Grippers bolt to this part, the last one of a robot arm. Its front is set by ISO 9409-1 with pitch circle 40: spigot 50, recess 25, M6 threads and a 6 mm locating pin hole. Measure back from that front face.

The gearbox output behind it is a disc 70 across whose face lies at 18. It has sixteen M3 threads on circle 63 and a 4 mm hole at radius 24 for a pin that fixes the angle, in line with a thread and 67.5° clockwise from the locating pin hole, seen from the front. The gearbox's fixed case comes forward to 24, out to radius 45, and must not be touched.

In work the tool brings 118 N, 16 N m of bending and up to 34 N m of twist. Tools are changed often, in coolant. We need 1,200 a year.

Threads and a spigot that are used at every tool change call for steel. C45 is turned on both sides, then drilled, tapped and reamed, and blackened.

The body is 76 across. A rim reaches 4 mm back over the 70 output disc and centres the flange on it. It ends 2 short of the fixed case.

The sixteen M3 screws lie outside the 50 spigot, on a step 9 behind the front face, with their heads sunk. At about 3.5 kN each and a friction of 0.12 they hold 16 × 3,500 × 0.12 × 0.0315 = 212 N m, against 34.

Seven M6 threads, 9 deep, and the pin hole share the 40 circle in eight equal places. The recess is 5 deep. On the back, a blind hole of 3.97 grips the 4 mm pin, which can't work its way through.

CAD program (FreeCAD, mm):

```python
"""Tool flange. Its front face lies at z = 110 (HAND) and looks toward +z, so a place that the brief gives as 18 back is at z = 92."""

from math import cos, radians, sin

import FreeCAD as App
import Part
from FreeCAD import Vector


def holes(at, d, mouth, floor):
    """Equal round holes along z; mouth and floor are heights."""
    return [Part.makeCylinder(d / 2, abs(mouth - floor), Vector(x, y, min(mouth, floor))) for x, y in at]


def spoke(radius, angle):
    return radius * cos(radians(angle)), radius * sin(radians(angle))


def polar(pcd, count, first=0):
    return [spoke(pcd / 2, first + 360 * k / count) for k in range(count)]


HAND = 110
CLEAR = {2: 2.4, 3: 3.4, 4: 4.5, 5: 5.5, 6: 6.6, 8: 9, 10: 11}
LEAD = 0.5  # lead-in of most seats
SMALL_DOWEL = (4, 10)
SMALL_DOWEL_IN, SMALL_DOWEL_GRIP = 5.5, 0.03  # how deep and how tight the 4 mm pin is pressed into the back of the flange
FLANGE_D, FLANGE_FROM, FLANGE_SEAT, FLANGE_STEP, SPIGOT_D, RECESS_D, RECESS_DEEP, OUTPUT_D = 76, 88, 92, 101, 50, 25, 5, 70
TOOL_THREADS = holes(polar(40, 8, 90)[1:], 6, HAND, HAND - 9)
TOOL_PIN = holes([(0, 20)], 6, HAND, HAND - 8)
FLANGE_SINKS = holes(polar(63, 16), 6, FLANGE_STEP, FLANGE_STEP - 3.5)
FLANGE_BOLTS = holes(polar(63, 16), CLEAR[3], FLANGE_STEP - 3.5, FLANGE_SEAT)
FLANGE_PIN = holes([spoke(24, 22.5)], SMALL_DOWEL[0] - SMALL_DOWEL_GRIP, FLANGE_SEAT, FLANGE_SEAT + SMALL_DOWEL_IN)


def turned(profile):
    """A profile (radius, height) revolved about the z axis."""
    points = [Vector(r, 0, z) for r, z in profile]
    face = Part.Face(Part.makePolygon(points + points[:1]))
    return face.revolve(Vector(0, 0, 0), Vector(0, 0, 1), 360)


FLANGE_PROFILE = [(0, FLANGE_SEAT), (OUTPUT_D / 2, FLANGE_SEAT), (OUTPUT_D / 2, FLANGE_FROM + LEAD), (OUTPUT_D / 2 + LEAD, FLANGE_FROM), (FLANGE_D / 2, FLANGE_FROM),
                  (FLANGE_D / 2, FLANGE_STEP - 1), (FLANGE_D / 2 - 1, FLANGE_STEP), (SPIGOT_D / 2, FLANGE_STEP), (SPIGOT_D / 2, HAND - LEAD), (SPIGOT_D / 2 - LEAD, HAND),
                  (RECESS_D / 2 + LEAD, HAND), (RECESS_D / 2, HAND - LEAD), (RECESS_D / 2, HAND - RECESS_DEEP), (0, HAND - RECESS_DEEP)]

result = turned(FLANGE_PROFILE).cut(TOOL_THREADS + TOOL_PIN + FLANGE_SINKS + FLANGE_BOLTS + FLANGE_PIN)
Part.show(result)
```
